Square stainless tubes slide inside each other to form a telescopic mast over water. A cylinder limits their travel. Should a tube ever come off it, these parts must keep that tube from sliding out.

- The part sits on the outside of the inner tube's 8 mm wall, in the 8 mm gap to the next tube.
- What it meets is a bronze guide pad on the outer tube, 70 mm wide. The pad fills the gap except for 0.5 mm next to the inner tube. Only two M8 screws of stainless A4-80 keep each pad from being pushed down.
- It must never touch the outer tube's wall.
- It stands 15 mm above the pad with the inner tube run out, and 2,015 mm above it with the tube drawn up.
- Eight of them together hold 42 kN, plus shock.
- Washed with water; no coating that could flake.
- Ninety-six a year.

All this part needs is a square shoulder in a narrow gap. A piece sawn from 6 x 40 mm flat bar provides it, with no machining. Stainless 304 matches the tube, welds to it directly and needs no paint.

The 6 mm thickness leaves 2 mm to the outer tube's wall, yet overlaps the pad by 5.5 mm. The length of 70 mm equals the pad's width. Eight blocks then bear on 8 x 5.5 x 70 = 3,080 mm², so 42 kN presses with 14 MPa. That is the weight at rest; shock is limited by the pads' screws, which shear at about 16 x 17.6 = 280 kN. A tube that comes off when run out drops 15 mm, and whether the screws survive that still has to be tested.

The blocks alone can't catch a free fall from drawn up. It brings 42 kN x 2.015 m = 85 kJ, and even a steady 280 kN would need 85 / (280 - 42) = 0.36 m to stop it. The screws would shear and the tube would slide out. Before the mast is used, the hoist of its 10 t recovery chain, which holds the innermost tube, must be set to brake as soon as the chain runs out faster than the mast's 50 mm/s.

The 40 mm height gives the welds length along the direction of the load.

The part in build123d (millimetres):

```python
"""Stop block."""

import math
from build123d import *

BOTH = (-1, 1)
UP = (Align.CENTER, Align.CENTER, Align.MIN)
PAD_W = 70
STOP_BLOCK = (6, 40)


def drill(diameter, points, along, depth):
    """Holes in the part being built, from points on a face."""
    with Locations(*[Plane(origin=p, z_dir=along) for p in points]):
        Cylinder(diameter / 2, depth, align=UP, mode=Mode.SUBTRACT)


section = STOP_BLOCK
length = PAD_W
mitres = (0, 0)
holes = ()

w, h, *wall = section
with BuildPart() as part:
    with BuildSketch(Plane.YZ):
        if wall:
            RectangleRounded(w, h, 2 * wall[0])
            RectangleRounded(w - 2 * wall[0], h - 2 * wall[0], wall[0], mode=Mode.SUBTRACT)
        else:
            Rectangle(w, h)
    extrude(amount=length / 2 + w, both=True)
    for end, mitre in zip(BOTH, mitres):
        split(bisect_by=Plane((end * length / 2, 0, 0), z_dir=(-end, end * math.tan(math.radians(mitre)), 0)))
    for hole in holes:
        drill(*hole)

result = part.part
```
